Two inductive switches tell a lifting robot that its crank shaft has reached either end of a 140 degree turn; this part holds them. Taking the shaft's axis and the robot's centre plane as datums, the switches lie parallel to the shaft, 47 mm to either side of it and 17.1 below, with their faces 50.5 mm from the centre plane, 1.5 short of a passing screw head. Each has an M8 x 1 barrel threaded over 36 mm from its face, with nuts 13 across flats. Two seats with M5 threads lie 57 mm below the axis, 26 to either side and 12 from the centre plane. The shaft is 38 mm across, and 2,000 brackets a year are needed.

The switches weigh next to nothing, but their gap of 1.5 mm has to stay put, so I want a stiff, simple angle. It is 3 mm galvanised sheet, laser-cut and bent once. The foot lies on the two seats, and the upright stands 31 to 34 mm from the centre plane, about halfway along the barrels.

Each switch goes through an 8.4 mm hole with a nut on either side, so its face can be set along the thread. Both holes are cut in the same flat blank, which fixes the angle between the two ends of the stroke.

The upright is 114 wide and ends 7 below the shaft's axis. A notch 48 wide lets the shaft through with 5 mm at each side and 6 underneath. Because the notch is open at the top, the bracket can be fitted first and the shaft lowered in afterwards.

CAD program (build123d, mm):

```python
"""Switch bracket, in the robot's coordinates: z points up, the centre plane is y = 0, and the shaft's axis runs along y at x = -180, z = 135."""

from math import cos, radians, sin, tan
from build123d import *

SHAFTS_X = (140, -180)
SHAFT_Z = 135
CRANK_START = -70
SEAT_Z = 78
FLAG_R = 50
FLAG_ANGLE = 200
SWITCH_Y = 34
STOUT = 3
LOW = (Align.CENTER, Align.CENTER, Align.MIN)
CUT = Mode.SUBTRACT
SIDES = (-1, 1)
PASS = {3: 3.4, 4: 4.5, 5: 5.5, 6: 6.6, 8: 9, 10: 11}  # ISO 273, medium


def polar(r, angle, x=0, y=0):
    return (x + r * cos(radians(angle)), y + r * sin(radians(angle)))


def slope(angle):
    return tan(radians(angle))


def oblong(length, width, radius=0, x=0, y=0):
    with BuildSketch() as s:
        with Locations((x, y)):
            RectangleRounded(length, width, radius) if radius else Rectangle(length, width)
    return s.sketch


def pad(sketch, start, end, taper=0, mode=Mode.ADD, on=Plane.XY):
    """Extrudes a sketch between two levels of a plane; with taper it narrows toward the end."""
    faces = [on.offset(start) * (f if f.normal_at().Z * (end - start) > 0 else -f) for f in sketch.faces()]
    return extrude(faces, amount=abs(end - start), taper=taper, mode=mode)


def posts(places, d, start, end, taper=0, mode=Mode.ADD, on=Plane.XY):
    """Round bosses between two levels of a plane, d across at their end."""
    root = d + 2 * abs(end - start) * slope(taper)
    with Locations(*(on.location * Location((*p, start), (0 if end > start else 180, 0, 0)) for p in places)):
        if taper:
            return Cone(root / 2, d / 2, abs(end - start), align=LOW, mode=mode)
        return Cylinder(d / 2, abs(end - start), align=LOW, mode=mode)


def holes(places, d, start, end, on=Plane.XY):
    posts(places, d, start, end, mode=CUT, on=on)


SWITCH_HOLES = [(SHAFTS_X[1] + end * 26, SWITCH_Y - 22) for end in SIDES]


def folded(line, t, start, end, on):
    """Sheet of thickness t about a middle line, bent to an inside radius of t."""
    with BuildSketch() as s:
        with BuildLine():
            FilletPolyline(*line, radius=1.5 * t)
        trace(line_width=t)
    return pad(s.sketch, start, end, on=on)


SWITCH_LINE = [(SWITCH_Y - 32, SEAT_Z + 1.5), (SWITCH_Y - 1.5, SEAT_Z + 1.5), (SWITCH_Y - 1.5, SHAFT_Z - 7)]
SWITCHES = [polar(FLAG_R, FLAG_ANGLE + turn, SHAFTS_X[1], SHAFT_Z) for turn in (0, -2 * CRANK_START)]

with BuildPart() as p:
    folded(SWITCH_LINE, STOUT, SHAFTS_X[1] - 57, SHAFTS_X[1] + 57, Plane.YZ)
    holes(SWITCH_HOLES, PASS[5], SEAT_Z, SEAT_Z + STOUT)
    holes(SWITCHES, 8.4, -SWITCH_Y, STOUT - SWITCH_Y, Plane.XZ)
    pad(oblong(48, 50, 12, SHAFTS_X[1], SHAFT_Z), -SWITCH_Y, STOUT - SWITCH_Y, mode=CUT, on=Plane.XZ)

result = p.part
```
